Inside a sealed ROV, five motor controllers and a power board must lose their heat through the hull's wetted end wall. Measured forward from that wall and up from the top face of the electronics deck, two M3 threads in the wall stand at x ±14, 18 mm up; a bulkhead 86 mm away has an opening 72 mm wide whose sill is at deck level; and the board's hot area, 32 × 42 mm, is centred 149 mm away with its underside 8 mm up. The controllers are 17 × 34 × 7 mm each and sit between wall and bulkhead, where there is room above and below deck level and 80 mm of width. On the wall itself the nuts of two cable fittings, at x ±38 and 4 mm up, leave only 57 mm between them. The air inside is dry, and 60 are needed a year.

The part is a heat path first and a shelf second. I cut it by laser from 3 mm sheet of nearly pure aluminium, which conducts better than the structural alloys and bends easily, and fold up one foot.

The strip is 54 mm wide, so three controllers fit side by side on top; the other two go underneath. It is 172 mm long and passes over the bulkhead's sill to the far end of the board's hot area. Between strip and board 5 mm remain for a soft thermal pad.

With a conductivity of 220 W/mK, the path from the hot area's centre costs 0.149 / (220 × 0.054 × 0.003) = 4.2 K per watt in the strip. The pad, at 5 W/mK, adds 0.005 / (5 × 0.032 × 0.042) = 0.7, which makes 4.9 K per watt. The controllers, about 41 mm from the wall, see 1.2 K per watt.

The foot is 25 mm high and lies flat on the wall, held by two M3 screws. It clears the nut on either side by 1.7 mm, so the strip can't grow wider there. The bend has a 3 mm inner radius. The metal stays bare, and the free end's corners are rounded.

The model, in build123d:

```python
"""Heat bridge. Carries the speed controllers and runs on under the power board; it leads the heat of both into the closure's wetted end wall (at y = 0)."""

from build123d import *

CLEAR = {2: 2.4, 2.5: 2.9, 3: 3.4, 4: 4.5, 5: 5.5, 6: 6.6, 10: 10.2}
DECK_Z = -7
DECK_T = 3
CARRIER_T, CARRIER_W, CARRIER_FOOT, CARRIER_L, CARRIER_TIP_R, CARRIER_SCREWS = 3, 54, 25, 172, 6, [(-14, 14), (14, 14)]


def outline(points, plane=Plane.XY):
    """A face through points (a, b); (a, b, r) is reached on an arc that turns left, or right if r is negative."""
    with BuildSketch(plane) as sketch:
        with BuildLine():
            for start, end in zip(points, [*points[1:], points[0][:2]]):
                if len(end) == 3:
                    RadiusArc(start[:2], end[:2], -end[2])
                else:
                    Line(start[:2], end)
        make_face()
    return sketch.sketch


def facing(at, way):
    """A place whose z points the given way."""
    return Location(Plane(at, z_dir=way))


DECK_TOP = DECK_Z + DECK_T

t = CARRIER_T
with BuildPart() as bridge:
    extrude(outline([(-CARRIER_L, 0), (-2 * t, 0), (0, 2 * t, 2 * t), (0, CARRIER_FOOT), (-t, CARRIER_FOOT), (-t, 2 * t), (-2 * t, t, -t), (-CARRIER_L, t)], Plane.YZ), CARRIER_W / 2, both=True)
    fillet(bridge.edges().filter_by(Axis.Z).group_by(Axis.Y)[0], CARRIER_TIP_R)
    with Locations(*[facing((x, 0, z - DECK_TOP), (0, 1, 0)) for x, z in CARRIER_SCREWS]):
        Cylinder(CLEAR[3] / 2, 3 * t, mode=Mode.SUBTRACT)

result = bridge.part
```
